Design the sliding rod between a toggle's links and the adjustable ball that closes a mug press. Datum: the axis of the 6 mm link pin at its rear end.

Two links with 7 mm end radii hold that pin, their inner faces 8.5 mm apart, and swing up to 32°. The rod slides in a 16 mm bore 39 mm long. With the press open the bore lies 31 to 70 mm ahead of the pin; locked, it lies 15 to 54 mm ahead. The rod must fill the whole bore at both ends.

In front, an M10 stud carries the ball. It needs 14 mm of adjustment with at least 11 mm always engaged, and an M10 lock nut tightens against the rod. A spanner must reach that nut when the press is open, outside a cover whose front face is then 74 mm ahead of the pin.

The push is 1,000 N, greased and indoors. Quantity: 2,000 a year.

The lock nut sets the length. The nose stands 78 mm ahead of the pin, so in the open position it is 4 mm proud of the cover and the nut is free for a spanner. With 8 mm behind the pin, the rod is 86 mm long.

It is turned from free-cutting steel, milled, ground and zinc plated. The diameter is 15.94 mm, which leaves 0.06 mm of play in the bore.

The rear is milled to a tang 8 mm thick and 17 mm long, which fits between the links. Its shoulder is 9 mm ahead of the pin: far enough to clear the links' 7 mm ends as they swing, and short of the bore when locked, so the bore is always filled. The pin bears on the tang with 1,000/(6 × 8) = 21 MPa.

The M10 thread is 26 mm deep, which gives the 14 mm of adjustment on top of the 11 mm that stays engaged.

The model, in CadQuery:

```python
"""Plunger. Along z, nose up; M10 in the nose, a tang at the tail.
The origin is on the nose's face; the link pin's axis, the brief's datum, lies at z = -78."""

import cadquery as cq

PITCH = {3: 0.5, 4: 0.7, 5: 0.8, 6: 1, 8: 1.25, 10: 1.5}
HEAD_T = 8
PIN_D = 6
PLUNGER_D, PLUNGER_PLAY, PLUNGER_L, TANG_L, TANG_EYE, PLUNGER_THREAD = 16, 0.06, 86, 17, 8, 26


def core(d):
    return round(d - PITCH[d] + 0.01, 1)


def drilled(d, depth):
    return depth + 3 * PITCH[d]


def tapped(d, depth):
    """A blind thread, and its drilled hole beyond."""
    thread = cq.Workplane("XY").circle(d / 2).extrude(-depth)
    drill = cq.Workplane("XY").circle(core(d) / 2).extrude(-drilled(d, depth))
    return thread.union(drill)


tang_sides = (
    cq.Workplane("XY", origin=(0, 0, -PLUNGER_L))
    .rarray(HEAD_T + PLUNGER_D, 1, 2, 1)
    .rect(PLUNGER_D, PLUNGER_D)
    .extrude(TANG_L)
)
pin_hole = (
    cq.Workplane("YZ", origin=(0, 0, TANG_EYE - PLUNGER_L))
    .circle(PIN_D / 2)
    .extrude(PLUNGER_D, both=True)
)

plunger = (
    cq.Workplane("XY")
    .circle((PLUNGER_D - PLUNGER_PLAY) / 2)
    .extrude(-PLUNGER_L)
    .edges("%CIRCLE")
    .chamfer(0.5)
    .cut(tapped(10, PLUNGER_THREAD))
    .cut(tang_sides)
    .cut(pin_hole)
)

result = plunger
```
